The driven wheels of an indoor robot need a tread on a steel core 135 mm in diameter and 44 mm wide, whose rims have 0.4 mm chamfers. The wheel's drive turns at up to 187 rpm, and the robot must be able to reach 1.5 m/s. At rest the arch above has a radius of 97 mm about the axle, and the wheel can rise 10 mm into it. Each wheel carries 600 to 1,000 N, passes up to 55 N m, and has to grip dry concrete in stops and turns on the spot, between 0 and 50 °C. Yearly need: 400.

Speed and room bracket the diameter. At 187 rpm, 1.5 m/s needs at least 153 mm; the arch allows 174 mm. I take 165 mm, which gives 1.6 m/s and still leaves about 4 mm when the wheel is fully up.

That makes the tread 15 mm thick. I choose a polyurethane rubber of 93 Shore A, hard enough to resist scrubbing as the robot turns on the spot. It is cured directly on the core, so there is no fit to slip. At 55 N m the bond carries 815 N over π × 135 × 44 = 18,700 mm², or 0.04 MPa. The tread covers the full 44 mm and laps into the core's chamfers. Its outer edges are rounded to 3 mm, because a sharp edge would chip at floor joints. The mould parts in the middle of the tread.

The part in FreeCAD (millimetres):

```python
"""Tyre."""

import FreeCAD as App
import Part
from FreeCAD import Vector

SIDES = (-1, 1)  # left, right
EDGE_BREAK = 0.4
WHEEL_D = 165
WHEEL_W = 44
CORE_D = 135


def turned(profile):
    """Revolves a profile of (diameter, z) into a solid."""
    points = [Vector(d / 2, 0, z) for d, z in profile]
    section = Part.Face(Part.makePolygon(points + points[:1]))
    return section.revolve(Vector(0, 0, 0), Vector(0, 0, 1), 360)


CORE_RIMS = [[(CORE_D - 2 * EDGE_BREAK, way * WHEEL_W / 2), (CORE_D, way * (WHEEL_W / 2 - EDGE_BREAK))] for way in SIDES]  # inner side, outer side

p = turned([*CORE_RIMS[0][::-1], (WHEEL_D, -WHEEL_W / 2), (WHEEL_D, WHEEL_W / 2), *CORE_RIMS[1]])
p = p.makeFillet(3, [e for e in p.Edges if isinstance(e.Curve, Part.Circle) and e.Curve.Radius > CORE_D / 2 + 1])

result = p
Part.show(result)
```
